I need the propeller that turns anticlockwise, seen from above, for a ducted camera drone. Datum: the motor's seat, on its axis.

- Motor: seat 9.2 mm across, with a 1.5 mm shaft standing 3.3 mm above it. Two M2 x 7 cap screws, 5 mm apart, have 2 mm of thread in the motor. Heads are 3.8 mm across.
- Duct: 54 mm bore at height 2.3, slightly narrower below and flaring above; its lip ends at 6.0. A side knock can move it by up to 1.5 mm.

The propeller gives about 0.66 N in hover and 2.2 N at 50,000 rpm. It will hit things, and it must run in balance. Our moulder fills walls down to 0.6 mm in nylon and 1 mm in polycarbonate. Each craft carries two, so 4,000 a year.

Thin blades that survive knocks point to nylon: PA6 fills 0.6 mm here, where polycarbonate would need 1 mm.

At 51 mm across, the tips keep 1.5 mm from the duct. Four blades give the area that so small a disc needs. They thin from 2.8 mm in the hub's flare to 0.6 mm at the tip, and flatten from about 40° near the root to 20° near the tip. The sections' centres stay at nearly one height, so the spin does not bend the root.

At 50,000 rpm a blade of 0.11 g centred at 14 mm pulls with 42 N. At 7 mm radius that is about 5 MPa over 9 mm², with thrust bending on top.

The hub is 5 mm high, which leaves 2 mm of each screw for the motor. It pushes onto the shaft, and either pair of its four holes takes the screws. The gate sits in a 0.7 mm deep pocket under the hub, clear of the motor's seat, and a like pocket opposite keeps the balance.

The moulder's 0.6 mm also sets the holes in the hub. With the hub's own 1° of draft, the screw holes would leave only 0.56 mm to the shaft's bore at the top; with 0.5° they leave 0.61 mm. A lead-in of 0.2 mm on the bore would leave 0.45 mm, so it has 0.05 mm, which leaves 0.60 mm, and the shaft's chamfered end does the rest. Pockets 1.6 mm across would leave 0.51 mm to the screw holes beside them; at 1.4 mm they leave 0.61 mm.

The model, in build123d:

```python
"""Propeller CCW."""

import math
from build123d import *

M2_CLEAR = 2.2
SHAFT_D = 1.5
LEAD_IN = 0.05  # small, to keep 0.6 of wall to the screw holes
PROP_HOLE_DRAFT = 0.5  # of the screw holes, which keeps 0.6 of wall to the bore at the top
BLADES, PROP_HUB_D, PROP_HUB_H, PROP_SCREW_PITCH, PROP_SCREW_ANGLE, PROP_DRAFT = 4, 9.6, 5, 5, 45, 1
BLADE = [(3.6, -2.1, 3.9, 2.1, 1, 2.8, 0.2), (5.2, -2.4, 4.6, 2.5, 0.7, 2, 0.3), (7, -2.9, 5.4, 3, 0.5, 1.4, 0.3), (10, -3.5, 5.7, 3.4, 0.4, 1, 0.4), (14, -3.6, 5.3, 3.8, 0.7, 0.8, 0.4),
         (18, -3.3, 4.6, 3.4, 1.3, 0.7, 0.4), (21.5, -2.6, 4, 2.5, 2, 0.6, 0.3), (24, -1.7, 3.6, 1.5, 2.5, 0.6, 0.1), (25.5, -0.6, 3.3, 0.4, 3, 0.6, 0)]
BLADE_EDGE = 0.6  # the thinnest wall that nylon fills
AEROFOIL = [(0.12, 0.85), (0.35, 1), (0.7, 0.75)]  # share of the chord, share of the thickness
GATE_R, GATE_ANGLE, GATE_POCKET_D, GATE_POCKET_DEPTH, GATE_POCKET_DRAFT = 3.4, 45, 1.4, 0.7, 10  # the gate's vestige, 0.5 at most, stays clear of the bell
LOW = (Align.CENTER, Align.CENTER, Align.MIN)
SIDES = (1, -1)


def blade_points(row, hand):
    """Leading edge, crown and trailing edge of a blade section's mean line."""
    r, lead_y, lead_z, trail_y, trail_z, _, camber = row
    lead, trail = Vector(r, hand * lead_y, lead_z), Vector(r, hand * trail_y, trail_z)
    return lead, (lead + trail) / 2 + Vector(0, 0, camber), trail


def blade_section(row, hand):
    lead, crown, trail = blade_points(row, hand)
    mean = Edge.make_spline([lead, crown, trail])
    stations = [(0, BLADE_EDGE), *[(at, max(share * row[5], BLADE_EDGE)) for at, share in AEROFOIL], (1, BLADE_EDGE)]
    back, face = [[mean @ at + Vector(side * hand, 0, 0).cross(mean % at) * thickness / 2 for at, thickness in stations] for side in SIDES]
    with BuildLine() as section:
        Spline(*back)
        ThreePointArc(back[-1], trail + (mean % 1) * BLADE_EDGE / 2, face[-1])
        Spline(*face[::-1])
        ThreePointArc(face[0], lead - (mean % 0) * BLADE_EDGE / 2, back[0])
    return Face(section.wire())


hand = -1

sections = [blade_section(row, hand) for row in BLADE]
with BuildPart() as blade:
    loft(sections)
with BuildPart() as prop:
    with BuildSketch():
        Circle(PROP_HUB_D / 2)
    extrude(amount=PROP_HUB_H, taper=PROP_DRAFT)
    with PolarLocations(0, BLADES, -hand * PROP_SCREW_ANGLE):
        add(blade.part)
    with Locations(Plane.XY.rotated((180, 0, 0))):  # a push fit on the 1.5 shaft
        CounterSinkHole(SHAFT_D / 2, SHAFT_D / 2 + LEAD_IN, counter_sink_angle=60)
    with PolarLocations(PROP_SCREW_PITCH / 2, 4):  # either pair takes the screws
        Cone(M2_CLEAR / 2, M2_CLEAR / 2 + PROP_HUB_H * math.tan(math.radians(PROP_HOLE_DRAFT)), PROP_HUB_H, align=LOW, mode=Mode.SUBTRACT)
    with BuildSketch():  # the gate is sunk in one pocket, and the opposite one keeps the balance
        with PolarLocations(GATE_R, 2, GATE_ANGLE):
            Circle(GATE_POCKET_D / 2)
    extrude(amount=GATE_POCKET_DEPTH, taper=GATE_POCKET_DRAFT, mode=Mode.SUBTRACT)

result = prop.part
```
